Each of a robot's four hub motors needs a turning end cover on the side of the chassis, 240 a year. Distances run outward from the motor's mid-plane. The wheel rim ends at 20 mm, with a 144 mm bore and six M4 threads on a 157 mm circle. A 17 × 40 × 12 bearing starts at 12 mm, and a 17 × 30 × 7 shaft seal sits outside it. An encoder ring of 50 mm bore has its back at 16 mm. Standing coils reach 16.5 mm between diameters of 105 and 128 mm. Inside them, the standing encoder reader and the motor's leads reach 17 mm between diameters of 63 and 105 mm. The tyre's foot, out to 174 mm, leans on the cover, and the chassis begins at 34 mm. The bearing carries up to 600 N radially, in spray and dust.

Bearing, seal, encoder ring and rim must all run true to one axis, so the cover is turned from 6061-T6.

- A 4 mm deep spigot centres it in the 144 mm bore. The flange is 3 mm thick and 174 mm across, so it also holds the tyre's foot sideways.
- The bearing seat is a press fit, because the outer ring turns under the load and would creep. 600 N on 40 × 12 mm is only 1.3 MPa.
- A thin lip separates the bearing from the seal's 30 mm seat. The boss ends at 32 mm, 2 mm short of the chassis.
- The encoder ring fits over the 50 mm boss and rests on a land.
- The spigot's face lies at 16 mm, where the coils would touch it. A recess from 60 to 136 mm across, sunk to 19.5 mm, gives them 3 mm and the reader and leads 2.5 mm, and leaves a 3.5 mm web that carries the radial load in its own plane.
- Six countersunk holes keep the screw heads flush.

CAD program (CadQuery, mm):

```python
"""Inner cover."""

import cadquery as cq

RIM_W = 40
RIM_LIP = 144
COVER_D = 174
COVER_T = 3
COVER_PCD = 157
SPIGOT = 4
SPIGOT_W = 4
COVER_WEB = 3.5
ENCODER_LAND = 60
BEARING_D = 40
BEARING_W = 12
BEARING_Z = 12
BOSS_D = 50
SEAL_D = 30
SEAL_W = 7
SEAL_BOSS = 44
CLEAR = {3: 3.4, 4: 4.5, 8: 9}
LEAD_IN = 0.5

RIM_END, BEARING_END = RIM_W / 2, BEARING_Z + BEARING_W
SPIGOT_END = RIM_END - SPIGOT
COVER_OUT = RIM_END + COVER_T
COVER_IN = COVER_OUT - COVER_WEB
SEAL_Z = BEARING_END + 1 + SEAL_W
INNER_RECESS = (ENCODER_LAND, RIM_LIP - 2 * SPIGOT_W)
RUN, TIGHT = 0.02, 0.01  # on the radius: spigots and sliding seats, and N7 for the bearings' turning outer rings
C = LEAD_IN


def r(diameter):
    return diameter / 2


def cover_face(spigot, flange):
    """The side of a cover that looks into the motor: bearing boss, spigot and flange."""
    return [
        (r(BOSS_D) - C, BEARING_Z),
        (r(BOSS_D), BEARING_Z + C),
        (r(BOSS_D), SPIGOT_END),
        (r(spigot) - RUN - C, SPIGOT_END),
        (r(spigot) - RUN, SPIGOT_END + C),
        (r(spigot) - RUN, RIM_END),
        (r(flange) - C, RIM_END),
        (r(flange), RIM_END + C),
    ]


def cover_back(boss, height, flange):
    return [
        (r(flange), COVER_OUT - C),
        (r(flange) - C, COVER_OUT),
        (r(boss) + 2 * (height - COVER_OUT), COVER_OUT),
        (r(boss), height),
    ]


SEAL_SEAT = [(r(SEAL_D) + C, SEAL_Z), (r(SEAL_D), SEAL_Z - 2 * C), (r(SEAL_D), BEARING_END + 1)]
INNER_BORE = [(13.5, BEARING_END + 1), (13.5, BEARING_END)]
BEARING_SEAT = [
    (r(BEARING_D) - TIGHT, BEARING_END),
    (r(BEARING_D) - TIGHT, BEARING_Z + C),
    (r(BEARING_D) + C, BEARING_Z),
]


def make_inner_cover():
    outline = (
        cover_face(RIM_LIP, COVER_D)
        + cover_back(SEAL_BOSS, SEAL_Z, COVER_D)
        + SEAL_SEAT
        + INNER_BORE
        + BEARING_SEAT
    )
    inside, outside = INNER_RECESS
    recess = (
        cq.Workplane("XY", origin=(0, 0, SPIGOT_END))
        .circle(r(outside))
        .circle(r(inside))
        .extrude(COVER_IN - SPIGOT_END)
    )
    # Countersunk holes for ISO 10642 screws
    size = 4
    return (
        cq.Workplane("XZ")
        .polyline(outline)
        .close()
        .revolve(360, (0, 0, 0), (0, 1, 0))
        .cut(recess)
        .copyWorkplane(cq.Workplane("XY", origin=(0, 0, COVER_OUT)))
        .polarArray(r(COVER_PCD), 30, 360, 6)
        .cskHole(CLEAR[size], 2 * 1.12 * size, 90)
    )


result = make_inner_cover()
```
